When the dirt bin of a robot vacuum cleaner is lifted out, nothing may fall back through its inlet, yet the air must pass freely while the fan runs with up to 1.2 kPa. The inlet is a port 64 mm wide and 12 mm high in an upright, flat wall; inside the bin, measured from the port's edges, that wall is free for 20 mm above and 5 mm below, and the air flows inward. 50,000 a year are needed, for dry dust, hair and grit.

A hinged door would need a pin that hair can jam. A sheet of natural rubber, glued to the wall above the port, is valve and hinge in one.

It measures 69 by 26.5 mm and overlaps the port by 2.5 mm at the sides and below. The top 7 mm are glued, and the bending line, at the glue's lower edge, lies 5 mm above the port, so the sheet has these 5 mm free to bend in.

The thickness decides how easily it opens. At 0.5 mm, with a modulus of about 2 MPa, bending it by 60° within the 5 mm above the port takes about 0.30 N mm, and lifting its 0.7 g another 0.05 N mm. Air on the port's 768 mm² works 11 mm below the bend, so under 45 Pa is enough, a small share of the fan's pressure. With the fan off, its weight and stiffness close it again. A steel-rule die cuts it from sheet; the corners are rounded by 2 mm.

CAD program (FreeCAD, mm):

```python
"""Bin flap, drawn flat: x runs across the port from its middle, y upward; the port's lower edge lies at y = 25.5."""

import FreeCAD as App
import Part
from FreeCAD import Vector

INLET = (-32, 32, 25.5, 37.5)

FLAP = (INLET[0] - 2.5, INLET[1] + 2.5, INLET[2] - 2.5, INLET[3] + 12)


def make_bin_flap():
    x0, x1, y0, y1 = FLAP
    flap = Part.makeBox(x1 - x0, y1 - y0, 0.5, Vector(x0, y0, 0))
    corners = [e for e in flap.Edges if e.BoundBox.ZLength > 0.4]
    return flap.makeFillet(2, corners)


result = make_bin_flap()
Part.show(result)
```
